An arm hangs on this bracket. It turns with one actuator and holds the next at right angles.

Datum: where the two axes cross, x outward, y back, z up. The driving output's face is at x = -47. It has a 35 mm pilot 1.5 mm high and twelve M3 threads on a 27 mm circle. On the same circle a 2 mm dowel stands 2 mm out of the pilot, at y = -13 and z = -3.5 on the left arm, z = 3.5 on the right. A split stop collar, 48 mm bore with flats 45.6 mm apart front and back, grips the bracket over the first 11.5 mm from that face. The torso's side reaches x = -46 at its widest.

The second actuator lies along y, 57 mm across. Two caps, each 24 mm wide, hold it from the outer side between y = -21 and 27. Their M3 screws enter at x = 0, z = ±31.5, 7 mm each side of each cap's middle.

A 3.5 mm cable comes out along the x axis and must reach that actuator's rear. It enters there from the hub's side, at y = 23.5. Peak torque is 45 N m about either axis. Left and right arms need 200 a year together.

Two precise seats at right angles and 45 N m in little room call for one milled piece of 7075.

On the torso side is a hub 48 mm across and 11.5 long, with two flats 1.2 mm deep that key the collar. Beyond it the body widens as a cone from 30.5 to 44.5 mm radius and ends in a half-round saddle 48 mm long.

Six of the twelve output screws are enough. At 45 N m each has to hold 45 / 0.0135 / 6 = 556 N sideways. They stand in 3.4 mm holes, so friction carries it: at 0.15 that takes 556 / 0.15 = 3.7 kN of preload in each. An M3 of class 12.9 gives about 4.1 kN at 2.2 N m, enough for 50 N m, so they must be tightened to that. They clamp a 4 mm floor. A 35 mm bore behind it opens into the saddle, so the key reaches the screws before the second actuator is laid in.

The cable passes a 14 mm hole in the floor, then a groove 11 mm wide that leads back under the actuator. The hub's wall stays whole, because the groove starts beyond it.

But for the dowel hole, the shape is the same above and below the axis, so one part serves both arms. For the right one it is turned over about the y axis, which brings the hole to that side's dowel.

The part in CadQuery (millimetres):

```python
"""Shoulder pitch bracket."""

import cadquery as cq
from math import cos, radians, sin

PITCH = 0.5  # ISO metric coarse
CLEAR = 3.4  # clearance holes
LEAD_IN = 0.5

# The small actuator
collar_end = 7
seat_d = 57  # gripped by the clamp
pilot_d = 35
circle = 27  # of the twelve output screws
dowel_angle = 15
dowel = 2
screw = 3  # output and clamp screws
lead_d = 3.5
clamp_r = 34.5
clamp_w = 24
clamp_span = 63
clamp_pitch = 14
clamp_ear = 7.5
clamp_screw_len = 12
hub_d = 48  # of a link, inside its split collar
hub_len = 11.5
guard_d = 61  # of that collar

PILOT_H = 1.5  # the output's spigot, in the link's recess (H7/h6)
HUB_FLAT = 1.2  # depth of the two flats that key a collar on its hub
SHOULDER_X = 144
SHOULDER_FACE_X = 97
SHOULDER_ROLL_FACE = 28
SHOULDER_PITCH_GRIP = 4
SHOULDER_FLARE_R = 44.5

lead_groove = 2 * lead_d + 4  # width of a groove for an actuator's lead
face = SHOULDER_FACE_X - SHOULDER_X
root, ahead = face + hub_len, SHOULDER_ROLL_FACE - collar_end


def side(x):
    """Sketch plane for (y, z); it extrudes toward +x."""
    return cq.Workplane("YZ", origin=(x, 0, 0))


def front(y):
    """Sketch plane for (x, z); it extrudes toward -y."""
    return cq.Workplane("XZ", origin=(0, y, 0))


# Clamp saddle, flared from the hub's root
back = 2 * clamp_w - ahead
flare = (
    cq.Workplane("XY")
    .polyline([(root, 0), (root, guard_d / 2), (0, SHOULDER_FLARE_R), (0, 0)])
    .close()
    .revolve(360, (0, 0, 0), (1, 0, 0))
)
body = (
    front(back).circle(clamp_r).extrude(2 * clamp_w)
    .union(front(back).center(root / 2, 0).rect(-root, guard_d - 0.4).extrude(2 * clamp_w))
    .edges("|Y")
    .edges(cq.selectors.BoxSelector((root + 1, -100, -100), (-1, 100, 100)))
    .fillet(12)
    .intersect(flare)
)

# Hub with its two flats
hub = (
    side(face).circle(hub_d / 2).extrude(hub_len)
    .intersect(side(face).rect(hub_d - 2 * HUB_FLAT, 2 * hub_d).extrude(hub_len))
)
body = body.union(hub)

# Actuator seat, access to the output screws and lead groove
seat = face + PILOT_H + SHOULDER_PITCH_GRIP
body = (
    body.cut(front(back).circle(seat_d / 2).extrude(2 * clamp_w))
    .cut(side(seat).circle((circle + 8) / 2).extrude(-seat))
    .cut(side(root).center(19.5 / 2, 0).slot2D(19.5 + lead_groove, lead_groove).extrude(-root))
)

# Where the link bolts to the actuator's output: pilot recess, screw ring and dowel hole
r = pilot_d / 2
recess = (
    cq.Workplane("XY", origin=(face, 0, 0))
    .polyline([(0, 0), (0, r + LEAD_IN), (LEAD_IN, r), (PILOT_H, r), (PILOT_H, 0)])
    .close()
    .revolve(360, (0, 0, 0), (1, 0, 0))
)
dowel_at = (
    -circle / 2 * cos(radians(dowel_angle)),
    -circle / 2 * sin(radians(dowel_angle)),
)
body = (
    body.cut(recess)
    .cut(
        side(face + PILOT_H)
        .polarArray(circle / 2, 30, 360, 6)
        .circle(CLEAR / 2)
        .extrude(SHOULDER_PITCH_GRIP)
    )
    .cut(side(face + PILOT_H).pushPoints([dowel_at]).circle((dowel + 0.1) / 2).extrude(2.4))
    .cut(side(face).circle(14 / 2).extrude(20))
)

# Tapped holes at the major diameter; the core hole runs on under them
clamp_points = [
    (clamp_w * (number + 0.5) - ahead + k * clamp_pitch / 2, i * clamp_span / 2)
    for number in (0, 1)
    for i in (-1, 1)
    for k in (-1, 1)
]
depth = clamp_screw_len - clamp_ear + 2 * PITCH
body = (
    body.cut(side(0).pushPoints(clamp_points).circle(screw / 2).extrude(-depth))
    .cut(
        side(0)
        .pushPoints(clamp_points)
        .circle((screw - PITCH) / 2)
        .extrude(-(depth + 2.5 * PITCH))
    )
)

result = body
```
